Clamp for a fixed wheel axle, 2,000 a year.

The axle is 16 mm round with two upright flats 12 apart. It lies in a downward-open slot in an aluminium carrier and must be held up against the slot's end without play. The slot takes the drive torque.

- Datum: the axle's centre, x along the axle, z up.
- The carrier's underside is 31.75 (x) by 46 (y), at z -7.5, so that the axle stands 0.5 proud of it.
- M5 tapped holes in the carrier: x 0, y ±14.5, tightened to 1.5 N m.
- Wheel load: up to 300 N upward, 42 mm from the carrier's middle along x.
- The carrier moves up and down through an opening 54 wide in y.
- Floor dirt and damp from below.

Everything here is about keeping the axle clamped while the wheel levers on it. The wheel's moment is 300 N × 42 mm = 12.6 N m. Two M5 screws at 1.5 N m pull with about 1.5 kN each, 3 kN together. The moment shifts that force by 4.2 mm, inside the middle third (5.3 mm) of the 31.75 mm seat, so the joint stays closed along its whole length.

The cap is then a beam loaded in its middle by the axle: 1,500 × 14.5 / (31.75 × 4.76² / 6) = 181 MPa. Mild steel S235 in 4.76 mm plate carries this.

A flat plate does the job, so it is laser-cut, with two 5.5 mm holes, and zinc plated against damp. It follows the carrier's outline of 31.75 by 46, which leaves 4 a side in the opening. The corners are rounded to 4.

The model, in CadQuery:

```python
"""Axle cap. Here z = 0 is its underside, 12.76 below the axle's centre; the top face bears on the axle."""

import cadquery as cq

PLATE_T = 4.76
CLEAR = {3: 3.4, 4: 4.5, 5: 5.5, 6: 6.6, 8: 8.4}
BLOCK_W = 31.75
BLOCK_LEG = 46
CAP_SCREW_Y = 14.5

CAP_SCREWS = [(0, -CAP_SCREW_Y), (0, CAP_SCREW_Y)]

cap = (
    cq.Workplane("XY")
    .rect(BLOCK_W, BLOCK_LEG)
    .extrude(PLATE_T)
    .edges("|Z")
    .fillet(4)
    .cut(cq.Workplane("XY").pushPoints(CAP_SCREWS).circle(CLEAR[5] / 2).extrude(PLATE_T))
)

result = cap
```
